Splash water must not pass between a servo motor's aluminium rear housing and its lid, at up to about 100 °C and with traces of oil. The housing's face is about 54 mm square round a 49 mm opening, with corners recessed to 17.6 mm from both centre lines (18 mm on the lid); the lid has four M3 screws at ±24 and ±14.3 mm from the centre, and four stops 0.8 mm high and at most 2.8 mm across at ±24.2 and ±9.5 mm, which set the gap. The seal is handled loose at assembly, and 20,000 are needed a year.

A gap of 0.8 mm between two flat faces calls for a flat gasket. A 1 mm sheet is squeezed by 20 %. FKM stands the heat and the oil, and a steel-rule die cuts the outline and all holes at little tooling cost.

The outline follows the housing's face at 54.2 mm square. In the recessed corners it follows the lid, at 18 mm, and stands 0.4 mm proud of the housing. The 3 mm stop holes clear the stops by 0.1 mm a side, so no rubber is trapped under them. Outside them 1.4 mm of rubber is left to seal, the narrowest place. The screw holes are 3.4 mm.

The top and bottom edges have no screws, and the wide rubber there would push the lid away. Four more 3.4 mm holes soften it. The inner edge is 44 mm across, so the sheet reaches 2.5 mm into the opening all round.

CAD program (FreeCAD, mm):

```python
"""Cover gasket."""

import math
import FreeCAD as App
import Part
from FreeCAD import Vector

FRAME = 55
HALF = FRAME / 2
ARM, RECESS_R, EDGE_R = 18, 4.2, 1.5  # half a flat side; the corner recesses clear the heads of the screws that mount the motor
GASKET_T = 1
BOLT_U, BOLT_V = 14.3, 24  # cover screws: along a flat side, and out from the axis
M3_CLEAR = 3.4
COVER_RIM_D = 44
COVER_STOP_AT, STOP_HOLE_D = (24.2, 9.5), 3  # a stop stands beside each screw and takes its preload; its hole in the gasket


def polar(radius, angle):
    return radius * math.cos(math.radians(angle)), radius * math.sin(math.radians(angle))


def turned(points, angle):
    """Points (x, y, ...) turned about the axis."""
    c, s = polar(1, angle)
    return [(x * c - y * s, x * s + y * c, *rest) for x, y, *rest in points]


def around(points, count):
    """Points repeated evenly round the axis."""
    return [p for k in range(count) for p in turned(points, 360 * k / count)]


COVER_HOLES = [(sx * BOLT_V, sy * BOLT_U) for sx in (-1, 1) for sy in (-1, 1)]
COVER_STOPS = [(sx * COVER_STOP_AT[0], sy * COVER_STOP_AT[1]) for sx in (-1, 1) for sy in (-1, 1)]
GASKET_RELIEFS = turned(COVER_HOLES, 90)  # holes that soften the gasket where it is wide and has no screw


def frame_corners(half=HALF):
    """The square with recessed corners."""
    return around([(half, ARM, EDGE_R), (ARM, ARM, RECESS_R), (ARM, half, EDGE_R)], 4)


def outline(corners):
    """Face within right-angled corners (x, y, radius)."""
    points = [Vector(x, y, 0) for x, y, r in corners]
    arcs = []
    for i, corner in enumerate(points):
        r = corners[i][2]
        back = (points[i - 1] - corner).normalize() * r
        ahead = (points[(i + 1) % len(points)] - corner).normalize() * r
        center = corner + back + ahead
        middle = center + (corner - center).normalize() * r
        arcs.append((corner + back, middle, corner + ahead))
    edges = []
    for i, arc in enumerate(arcs):
        edges.append(Part.LineSegment(arcs[i - 1][2], arc[0]).toShape())
        edges.append(Part.Arc(*arc).toShape())
    return Part.Face(Part.Wire(edges))


COVER_HALF = HALF - 0.3

gasket = outline(frame_corners(COVER_HALF - 0.1)).extrude(Vector(0, 0, GASKET_T))

holes = [Part.makeCylinder(COVER_RIM_D / 2, GASKET_T)]
holes += [Part.makeCylinder(M3_CLEAR / 2, GASKET_T, Vector(x, y, 0)) for x, y in COVER_HOLES + GASKET_RELIEFS]
holes += [Part.makeCylinder(STOP_HOLE_D / 2, GASKET_T, Vector(x, y, 0)) for x, y in COVER_STOPS]

result = gasket.cut(holes)
Part.show(result)
```
